- Takes power from a track wheel's internal gear to one half of a scrubbing brush, at 4.25 times the wheel's speed.
- Datum: brush axis, outboard face of a flanged bush in the hull z = 0, outward positive; mm.
- Ring gear: 68 teeth, module 1.5, 20 degrees, profile shift 0.3, tip radius 49.7, root radius 53.4. Its axis is 39 away, its teeth run from z 0.8 to 18.8. Under load it may shift 0.8 out of mesh.
- Bush: bore 16, z -9 to 0, flange 24 across.
- Brush core: hexagon socket 11.25 across flats, mouth at z -9.5, 16.5 deep.
- A 6 mm axle ends at z -6; a washer 9 x 0.8 is screwed on its end.
- 0.3 N m at 150 rpm; 1.1 N m when jammed.
- Water and grit. 60,000 a year.

A ratio of 4.25 to 68 teeth means 16. The possible 0.8 shift decides their height: they stand 1.4 modules above the pitch circle, 28.2 across the tips, and reach 3.4 into the ring. Most of that overlap survives the shift.

Jammed, the teeth carry 1.1 N m / 12 mm, or 92 N. Over some 10 of full width that is about 18 MPa (92 / (10 x 1.5 x 0.35)), which acetal bears, and it runs on the bush without grease.

The hub is the journal, 15.5 to 15.75 in the bore of 16. A shoulder 20 across runs against the bush's flange and keeps the teeth clear of it. Inboard, a hexagon 11 across flats and 16 long plugs into the core.

The axle passes through a 6.2 hole. A well from outside lets the washer reach the axle's end with 0.2 of play, and it widens under the teeth to keep walls near 2.7. The tooth ends are bevelled, so that the wheel slides on.

The model, in build123d:

```python
"""Brush gear. Its axis is z, outward positive; heights count from the machine's middle plane, so the brief's z = 0 lies at 141.2 here."""

import math
from build123d import *

WALL = 2.5
DRAFT = 1
FINE = 0.6
GAP = 0.25  # between mouldings that pass each other
MODULE, PRESSURE, SHIFT, BACKLASH = 1.5, 20, 0.3, 0.25
PINION_TIP = 1.4
PINION_ROOT = 1.05
PINION_TEETH = 16
GEAR_IN, GEAR_OUT, GEAR_HUB_D, TOOTH_LEAD = 142.5, 154.5, 16, 1.2
GEAR_BUSH_SEAT = 140.2
AXLE_D = 6
AXLE_HALF = 135.2
CORE_OUT = 131.7
HEX_AF, HEX_L = 11, 16


def tan(degrees):
    return math.tan(math.radians(degrees))


def polar(r, degrees, centre=(0, 0)):
    return centre[0] + r * math.cos(math.radians(degrees)), centre[1] + r * math.sin(math.radians(degrees))


def figure(*points, r=0):
    """A polygon, with its corners rounded by r."""
    with BuildSketch() as outline:
        with BuildLine():
            Polyline(*points, close=True)
        make_face()
        if r:
            fillet(outline.vertices(), r)
    return outline.sketch


def drafted(outline, wide, narrow, draft=DRAFT, mode=Mode.ADD, r=0):
    """Extrudes an outline from height wide to height narrow, leaning in by the draft; r rounds its narrow end."""
    solid = Solid.extrude_taper(outline.face(), (0, 0, abs(narrow - wide)), draft)
    solid = solid.fillet(r, solid.edges().group_by(Axis.Z)[-1]) if r else solid
    add(Pos(0, 0, wide) * (solid if narrow > wide else solid.mirror(Plane.XY)), mode=mode)


def turned(*points, mode=Mode.ADD):
    """Revolves a section of (radius, height) points about z."""
    add(Solid.revolve(Face(Wire.make_polygon([(r, 0, z) for r, z in points])), 360, Axis.Z), mode=mode)


def peg(d, tip, root, draft=FINE, mode=Mode.ADD):
    """A round boss that is d across at its tip and grows toward its root."""
    turned((0, tip), (d / 2, tip), (d / 2 + abs(root - tip) * tan(draft), root), (0, root), mode=mode)


def pocket(d, floor, mouth):
    peg(d, floor, mouth, mode=Mode.SUBTRACT)


def hexagon(across):
    return figure(*[polar(across / math.sqrt(3), 60 * k) for k in range(6)])


def involute_gear(teeth, root, tip, fatter):
    """A spur gear's outline with a tooth on +x; each flank stands out by fatter from its nominal place."""
    pitch = MODULE * teeth / 2
    base = pitch * math.cos(math.radians(PRESSURE))
    roll = lambda r: math.tan(math.acos(min(base / r, 1))) - math.acos(min(base / r, 1))
    half = lambda r: math.degrees((math.pi / 2 + 2 * SHIFT * tan(PRESSURE)) / teeth + fatter / base + roll(pitch) - roll(r))
    start = max(base, root)
    flank = [(r, half(r)) for r in (start, (start + tip) / 2, tip)]
    edges = []
    for k in range(teeth):
        at = lambda r, a: (*polar(r, 360 * k / teeth + a), 0)
        rise, fall = [at(r, -a) for r, a in flank], [at(r, a) for r, a in flank[::-1]]
        feet = at(root, -half(start)), at(root, half(start))
        edges += [Edge.make_line(feet[0], rise[0])] if root < base else []
        edges += [Edge.make_three_point_arc(*rise), Edge.make_line(rise[2], fall[0]), Edge.make_three_point_arc(*fall)]
        edges += [Edge.make_line(fall[2], feet[1])] if root < base else []
        edges.append(Edge.make_line(feet[1], at(root, 360 / teeth - half(start))))
    return Face(Wire(edges))


def pinion_blank(hub_end, floor):
    """Sixteen teeth, one on +x, with a lead-in for the ring gear, on a hub that passes the hull's wall; a well leads down to the screw."""
    pitch, less = MODULE * PINION_TEETH / 2, (GEAR_OUT - GEAR_IN) * tan(FINE)
    root, tip = pitch - PINION_ROOT * MODULE, pitch + PINION_TIP * MODULE
    with BuildPart() as gear:
        loft([Pos(0, 0, z) * involute_gear(PINION_TEETH, root - m, tip - m, less / 2 - BACKLASH / 4 - m) for z, m in ((GEAR_IN, 0), (GEAR_OUT, less))], ruled=True)
        peg(GEAR_HUB_D - GAP, GEAR_IN, hub_end, -FINE)
        chamfer(gear.edges().group_by(Axis.Z)[0], 0.5)
        turned((tip - TOOTH_LEAD, GEAR_OUT), (tip + TOOTH_LEAD, GEAR_OUT), (tip + TOOTH_LEAD, GEAR_OUT - 2 * TOOTH_LEAD), mode=Mode.SUBTRACT)
        pocket(9.8, floor, GEAR_OUT)
        pocket(15.5, GEAR_IN + WALL, GEAR_OUT)
    return gear.part


hub_end, floor, shoulder = CORE_OUT + 0.2, AXLE_HALF - 0.2, GEAR_BUSH_SEAT + 1.4
with BuildPart() as gear:
    add(pinion_blank(hub_end, floor))
    turned((GEAR_HUB_D / 2 - 1, shoulder), (GEAR_HUB_D / 2 + 2, shoulder), (GEAR_HUB_D / 2 + 2, GEAR_IN), (GEAR_HUB_D / 2 - 1, GEAR_IN))  # runs against the bush's flange
    drafted(hexagon(HEX_AF), hub_end, hub_end - HEX_L, FINE)
    pocket(AXLE_D + 0.2, floor, hub_end - HEX_L)

result = gear.part
```
